One spare must fit all four corners of this quadcopter, so two arms fly upside down. Datum: motor axis, root toward −x, mm.

- Motor: four M3 on a 16 circle at 45°; its shaft clip needs 8 clear.
- The root is clamped in a 5 gap between plates, from x −76 inward.
- A locating screw, M3, at (−83.8, 7.1).
- A board stud, M3, at (−90.2, −2.1), stays put while the arm is drawn out along +x.
- A key's tenon fills y −6.57 to 1.17 and ends at x −92.33. The key's face runs through (−99.5, −9.3) and (−94.9, −12.6).
- The opposite arm meets this one from (−104.8, 3.7) to (−102.6, 6.8).
- A soft foot stretches over the motor end.
- 15 N thrust; aim for a 100 N knock at the tip.
- 1,200 a year.

The 5 mm gap sets the thickness. Phenolic laminate is routed with a 2 mm cutter and chamfered 0.4 mm on both faces, so the arm works either way up.

The root has a mortise with 0.03 mm of play a side round the tenon. It runs on as an open 3.05 mm slot round the stud, which lets the arm leave while the stud stays. The locating screw has a close 3.05 mm hole.

The shank narrows to about 9.4 mm and widens toward the root as the moment grows. Thrust gives 15 × 57 × 6 / (10.9 × 5²) = 19 MPa at the worst section. The tip knock gives about 171 MPa, beyond the laminate's 135 to 150, so that aim is missed: the arm breaks before 100 N.

A 3.4 mm slit splits the motor end into a long and a short prong, and the soft foot grips the long one.

The model, in build123d:

```python
"""Arm. One shape serves all four corners: two arms are turned over."""

import math
from build123d import *

ARM_T = 5
M3 = 3
M3_CLOSE = 3.05
M3_CLEAR = 3.2
THIN_R, THICK_R, TIP_R = 0.8, 1.1, 0.6  # corners of thin plates, of 5 mm pieces, and of points
ARM_CHAMFER = 0.4
PLAY = 0.03  # a side, at the tenons
MOTOR_X, MOTOR_Y, ARM_ANGLE = 87, 70, 36
MOTOR_CIRCLE = 16  # M3 motor mount of 22xx and 23xx motors
STACK = 30.5
REAR_POST = (15, 26.5)
ARM_SHANK = [(-48.9, 2.4, 178), (-13.8, 6.6, 8), (-9.4, 10.3), (-5.4, 10.3), (-3, 8), (1.6, 8)]
ARM_SHORT_PRONG = [(3.2, 10.3), (7.7, 10.3), (9.7, 6.2)]
ARM_LONG_PRONG = [(16.8, -5.9), (9.7, -6.6), (7.8, -10.3), (3.8, -10.3)]
SLIT, SLIT_FROM, SHORT_TIP, LONG_TIP = 3.4, 5, 15.3, 21.4
ARM_EYE = [(2, 4), (-2.7, 4), (-6.6, 0, 2)]  # clears the motor's shaft clip
ARM_HEEL = [(-90, 6.6, 3), (-86, 10.6, 2), (-82.5, 10.6, 2), (-80, 8.9, 2)]
MORTISE_END, MORTISE_LOW, MORTISE_HIGH, CHEEK_END = -92.3, -6.6, 1.2, -99.5
ROOT_BUTT = (11.4, 15.2)  # left and right roots meet between these y
KEY_INNER = 5.5
KEY_HALF = 4
ROOT_OUTER = 17.6


def flipped(corners, sx=-1, sy=1):
    return [(sx * x, sy * y, *r) for x, y, *r in corners]


def rounded(corners, radius=THIN_R):
    """A face through the corners, each rounded by its own radius or by the common one."""
    points = [Vector(c[0], c[1]) for c in corners]
    turn = sum(a.cross(b).Z for a, b in zip(points, points[1:] + points[:1]))
    with BuildSketch(mode=Mode.PRIVATE) as sketch:
        Polygon(*(points if turn > 0 else points[::-1]), align=None)
        for point, corner in zip(points, corners):
            r = corner[2] if len(corner) > 2 else radius
            if r:
                fillet(sketch.vertices().sort_by_distance(point)[0], r)
    return sketch.face()


def to_arm(x, y):
    """A place in the frame, in the coordinates of the arm at +x, +y."""
    v = Vector(x - MOTOR_X, y - MOTOR_Y).rotate(Axis.Z, -ARM_ANGLE)
    return v.X, v.Y


def cheek_corner(end, y):
    """Where the end of the root's outer cheek crosses the line y."""
    a = math.radians(ARM_ANGLE)
    return end, (y - MOTOR_Y - end * math.sin(a)) / math.cos(a)


def tenon_corner(side, x):
    """Where the side of the tenon crosses the line x."""
    a = math.radians(ARM_ANGLE)
    return (x - MOTOR_X + side * math.sin(a)) / math.cos(a), side


def arm_outline():
    """The mortise runs on as a slot round the stack screw, so the arm slides out while that screw stays in the stack."""
    shoulder, (u, v), r = KEY_HALF + PLAY, to_arm(STACK / 2, STACK / 2), M3_CLOSE / 2
    slot = [(MORTISE_END, v - r, TIP_R), (u + r, v - r, M3 / 2), (u + r, v + r, M3 / 2), (MORTISE_END, v + r, TIP_R)]
    root = [to_arm(ROOT_OUTER, shoulder), cheek_corner(CHEEK_END, shoulder), (CHEEK_END, MORTISE_LOW, 1.2), (MORTISE_END, MORTISE_LOW), *slot, (MORTISE_END, MORTISE_HIGH),
            tenon_corner(MORTISE_HIGH, KEY_INNER), to_arm(PLAY, ROOT_BUTT[0]), to_arm(PLAY, ROOT_BUTT[1])]
    fork = [(SHORT_TIP, SLIT / 2, TIP_R), (SLIT_FROM, SLIT / 2), *ARM_EYE, *flipped(ARM_EYE[-2::-1], 1, -1), (SLIT_FROM, -SLIT / 2), (LONG_TIP, -SLIT / 2, TIP_R)]
    return rounded(root + ARM_HEEL + ARM_SHANK + ARM_SHORT_PRONG + fork + ARM_LONG_PRONG + flipped(ARM_SHANK[::-1], 1, -1), THICK_R)


def rim(builder, end):
    """The outer edges of a plate's top (-1) or bottom (0) face."""
    return builder.faces().sort_by(Axis.Z)[end].outer_wire().edges()


with BuildPart() as arm:
    extrude(arm_outline(), ARM_T)
    chamfer(rim(arm, 0) + rim(arm, -1), ARM_CHAMFER)
    with PolarLocations(MOTOR_CIRCLE / 2, 4, 45):
        Hole(M3_CLEAR / 2)
    with Locations(to_arm(*REAR_POST)):
        Hole(M3_CLOSE / 2)

result = arm.part
```
